When a slide's control fails, its carriage runs into an end plate at 200 mm/s. Two of these pads at each end of the carriage must catch it.

Datum: the flat floor in the carriage that each pad stands on.

- The floor has two M4 threads, 18 apart across the slide, in the middle of a recess 47 wide and 10 deep.
- Room in height is 20 mm, centred on the threads.
- First contact: the flat, hard end plate is 18 mm from the floor.
- Last contact: at 10 mm the carriage itself meets the plate. Nothing hard in the pad may touch before that.
- Energy: 15 J for the pair, 7.5 J each. The motor may still push with its rated 2,550 N, half of it on each pad. The force may reach 4.5 kN per pad.
- Grease and splashes; indoor temperatures.
- Needed: 3,200 a year.

The pad must be 18 high and may lose 8. That rules out a hard plastic and suits a polyurethane such as TPU, which can be injection moulded at 3,200 a year.

The footprint is 36 x 16. After the hollows, about 430 mm² carries the load. With an assumed modulus of 25 MPa that gives 25 x 430 / 18 = 600 N/mm, so 7.5 J takes 5 mm and 3 kN. With the motor still pushing, each pad must also take 1,275 N times its travel: 600 x² / 2 = 7,500 + 1,275 x gives 7.6 mm and 4.5 kN. That is just inside the 8 mm, and all the force allowed. The modulus is to be tested. Below about 23 MPa the carriage would reach the plate, and above 25 MPa the force would pass 4.5 kN.

TPU varies by more than that between batches and between a cold and a warm room, so the pad as drawn can't be relied on to keep both limits. Another grade won't help: within 8 mm and 4.5 kN a pad of even stiffness takes at most 4.5 x 8 / 2 = 18 J, and 7.5 + 1.275 x 8 = 17.7 J may come. The slide must give each pad 2 mm more. If the pads meet the plate 3 mm past the stroke instead of 5 (`OVERRUN = 3`), they become 20 high and may lose 10. Then any modulus from 19 to 27 MPa keeps both limits.

Each screw sits at the bottom of an 8 mm cup, on a web 4 thick. A button head ends 6.2 mm above the floor, while the pad is never shorter than 10, so the plate can't reach it.

In the recess, 5.5 mm at each side leaves room to bulge. A third hollow between the cups thins the middle, so the walls cool more evenly. All sides have 1° of draft towards the free end.

The model, in build123d:

```python
"""Buffer. A drafted polyurethane pad; its screws' heads lie in cups, deeper than it can be crushed"""

from build123d import *

LENGTH = 770
END_T = 12  # end plates
BASE_END = LENGTH / 2 - END_T
STROKE = 550
OVERRUN = 5  # from each end of the stroke until the buffers touch
CLEAR = {3: 3.4, 4: 4.5, 5: 5.5, 6: 6.6, 8: 9}
CARRIAGE_L = 170
RECESS_X = CARRIAGE_L / 2 - 10
BUFFER_CRUSH = BASE_END - (STROKE + CARRIAGE_L) / 2 - OVERRUN  # 8, until the carriage's end meets the plate
BUFFER_L = CARRIAGE_L / 2 - RECESS_X + BUFFER_CRUSH
BUFFER_W, BUFFER_H, BUFFER_R, BUFFER_DRAFT = 36, 16, 4, 1
BUFFER_WEB, BUFFER_CUP, BUFFER_PITCH, BUFFER_CORE = 4, 8, 18, 5

with BuildPart() as buffer:
    with BuildSketch():
        RectangleRounded(BUFFER_W, BUFFER_H, BUFFER_R)
    extrude(amount=BUFFER_L, taper=BUFFER_DRAFT)
    fillet(buffer.edges().group_by(Axis.Z)[-1], 0.8)
    with BuildSketch(Plane.XY.offset(BUFFER_WEB)):  # two cups, and a core between them for even walls
        with GridLocations(BUFFER_PITCH, 1, 2, 1):
            Circle(BUFFER_CUP / 2)
        Circle(BUFFER_CORE / 2)
    extrude(amount=BUFFER_L - BUFFER_WEB, taper=-BUFFER_DRAFT, mode=Mode.SUBTRACT)
    with GridLocations(BUFFER_PITCH, 1, 2, 1):
        Hole(CLEAR[4] / 2)

result = buffer.part
```
